This housing covers the suction fan of a window cleaning robot, carries its motor and holds the main circuit board above it. Heights count from the flat deck on which it stands, and positions from the fan's axis. A locating ring on the deck, 71.6 mm across and 1 mm high, centres it, with screw holes at (±34.5, ±24.5); the impeller is 64 mm across, turns at 25,000 rpm and reaches 14 mm high, with its hub at 15.5 mm. The motor seats at 19.5 mm with a 12 mm spigot and three M3 threads on a 24 mm circle. The board lies at 28.5 mm, with screws at (±17, ±28) and 2.6 mm guide holes at (-19.5, 21.5) and (19.5, -21.5); a sensor under it enters a pipe over the last 5 mm. A water tank stands at x = -38.7, so air must leave elsewhere. We need 60,000 a year.

One moulding can align impeller, motor and board, so I make it in ABS with 2 mm walls, open at the foot.

The foot is 76 mm outside and 72 mm inside, which fits over the locating ring with 0.2 mm all round. The ceiling lies at 15 mm, 1 mm above the impeller. Its middle is raised to a seat at 19.5 mm, which clears the hub and takes the motor's spigot in a 12.1 mm hole.

Seven outlets are cut up from the foot, so they need no slides. One is 30 mm wide and six are 14 mm. None faces -x, where the tank would stand 0.7 mm from the wall and block it.

Four ears, 3 mm thick, take the deck screws. Four bosses carry the board at 28.5 mm. Two tapered pins rise 7 mm above that height, so they guide the board before its sensor reaches the pipe at 5 mm.

The model, in CadQuery:

```python
"""Fan housing. The deck on which it stands is z = 32 here, so each z is 32 more than the height above the deck."""

from math import atan2, degrees, radians, tan
import cadquery as cq

SHEET = 2
PILOT, CLEAR, BOSS_D = 2.2, 3.2, 6.2  # for 2.9 tapping screws
COVER_Z = 30
DECK_Z = COVER_Z + SHEET
FAN_R = 38
FAN_CEILING = 47
FAN_SEAT_Z = 51.5
FAN_MOTOR_PCD = 24
FAN_EAR_T = 3
FAN_SCREWS = [(sx * 34.5, sy * 24.5) for sx in (1, -1) for sy in (1, -1)]
BOARD_Z = 60.5
BOARD_SCREWS = [(sx * 17, sy * 28) for sx in (1, -1) for sy in (1, -1)]
BOARD_PINS, BOARD_PIN_HOLE = [(-19.5, 21.5), (19.5, -21.5)], 2.6  # they lead the board down before the sensor meets its pipe


def post(at, root, tip, d, draft=1.0):
    """A round boss or core pin from height root to height tip, d across at its tip."""
    high = abs(tip - root)
    cone = cq.Solid.makeCone(d / 2 + high * tan(radians(draft)), d / 2, high, cq.Vector(*at, root), cq.Vector(0, 0, tip - root))
    return cq.Workplane(obj=cone)


def block(at, size, root, tip, draft=1.0):
    """A rib, pad or pocket from height root to height tip, of that size at its root."""
    base = cq.Plane((*at, root), (1, 0, 0), (0, 0, tip - root))
    return cq.Workplane(base).rect(*size).extrude(abs(tip - root), taper=draft)


def turned(*section):
    """A body of revolution about z, from (radius, height) corners."""
    return cq.Workplane("XZ").polyline(section).close().revolve(360, (0, 0), (0, 1))


top = FAN_CEILING + SHEET
housing = turned((0, DECK_Z), (FAN_R, DECK_Z), (FAN_R - 0.8, top), (19.5, top), (18.5, FAN_SEAT_Z), (0, FAN_SEAT_Z))
housing = housing.cut(
    turned((0, DECK_Z), (0, FAN_SEAT_Z), (6.05, FAN_SEAT_Z), (6.05, FAN_SEAT_Z - SHEET), (17, FAN_SEAT_Z - SHEET), (18, FAN_CEILING), (FAN_R - 2.7, FAN_CEILING), (FAN_R - SHEET, DECK_Z))
)
for turn in (0, 60, 90, 120, 240, 270, 300):  # outlets; none toward the tank
    outlet = block((FAN_R - 1, 0), (10, 30 if turn == 0 else 14), DECK_Z - 1, FAN_CEILING - 2, 3)
    housing = housing.cut(outlet.rotate((0, 0, 0), (0, 0, 1), turn))

deck = cq.Workplane("XY", origin=(0, 0, DECK_Z))
ear_cut = deck.circle(FAN_R - 1).extrude(FAN_EAR_T).union(deck.pushPoints(FAN_SCREWS).circle(CLEAR / 2).extrude(FAN_EAR_T))
for x, y in FAN_SCREWS:
    ear = deck.center(x * 0.93, y * 0.93).slot2D(6 + 7, 7, degrees(atan2(y, x))).extrude(FAN_EAR_T)
    housing = housing.union(ear.cut(ear_cut))

housing = housing.cut(
    cq.Workplane("XY", origin=(0, 0, FAN_SEAT_Z)).polarArray(FAN_MOTOR_PCD / 2, 0, 360, 3).circle(1.7).extrude(-SHEET - 0.5)
)
for at in BOARD_SCREWS:
    housing = housing.union(post(at, top, BOARD_Z, BOSS_D))
    housing = housing.cut(post(at, BOARD_Z + 1, top, PILOT, 0.6))
pin = turned((0, top), (1.4, top), (BOARD_PIN_HOLE / 2 - 0.1, BOARD_Z), (1, BOARD_Z + 5.5), (0.5, BOARD_Z + 7), (0, BOARD_Z + 7))
for x, y in BOARD_PINS:
    housing = housing.union(pin.translate((x, y, 0)))

result = housing
```
